Each end of a servo motor's magnet rotor needs a ring that shuts in the core and gives a place to add balancing mass. Two go into each motor, so 40,000 a year.
- Shaft seat: 30.028 to 30.041 diameter. The ring must stay tight at 100 °C without a key.
- Core: 50 diameter, flat end face.
- Magnets: on the core, out to a radius of 28.8, ending 0.1 short of the ring. Their flux must not be short-circuited.
- Stator bore around the rotor: 59.
- Axial room: 12 mm in front of the core, up to the screw heads of the front bearing's retainer; 4 mm behind it, up to a 34 mm shaft collar on which the rear ring bears.
- Speed up to 3500 rpm.

Steel beside the magnets' ends would bridge their poles, so the ring is brass. It is turned from hollow bar, parted off and drilled.

Brass grows more than the shaft. I bore it to 29.985 JS7, which is 0.032 to 0.067 tight cold. Over 80 K it loses about 0.02, so even the loosest ring keeps roughly 0.01.

The outside is 57, which leaves 1 mm to the stator's bore and covers the magnets' ends almost to their crowns. A thickness of 4 just fills the gap between the core and the collar, and leaves 8 mm free ahead of the front ring.

Twelve holes of 4 on a 44 circle take balancing putty, so mass can be added every 30 degrees without cutting anything. They reach out to a radius of 24, inside the 25 mm radius of the core. The core's face therefore closes their bottoms, and no putty gets under a magnet.

The part in build123d (millimetres):

```python
"""Balance ring."""

from build123d import *

LEAD_IN = 0.5
CORE_SHRINK = 0.035  # 30 H7/r6 in the rotor's two packs, fitted at 200 C: 0.007 at the least and 0.041 at the most
RING_SHRINK = 0.05  # on the diameter of the brass rings
CORE_BORE = 30
BALANCE_D, BALANCE_T, BALANCE_CIRCLE, BALANCE_HOLES, BALANCE_HOLE = 57, 4, 44, 12, 4
UP = (Align.CENTER, Align.CENTER, Align.MIN)
CORE_SEAT_D = CORE_BORE + CORE_SHRINK
BALANCE_BORE = CORE_SEAT_D - RING_SHRINK

with BuildPart() as ring:
    Cylinder(BALANCE_D / 2, BALANCE_T, align=UP)
    Hole(BALANCE_BORE / 2)
    chamfer(ring.edges().filter_by(GeomType.CIRCLE), LEAD_IN)
    with PolarLocations(BALANCE_CIRCLE / 2, BALANCE_HOLES):  # they take the balancing putty
        Hole(BALANCE_HOLE / 2)

result = ring.part
```
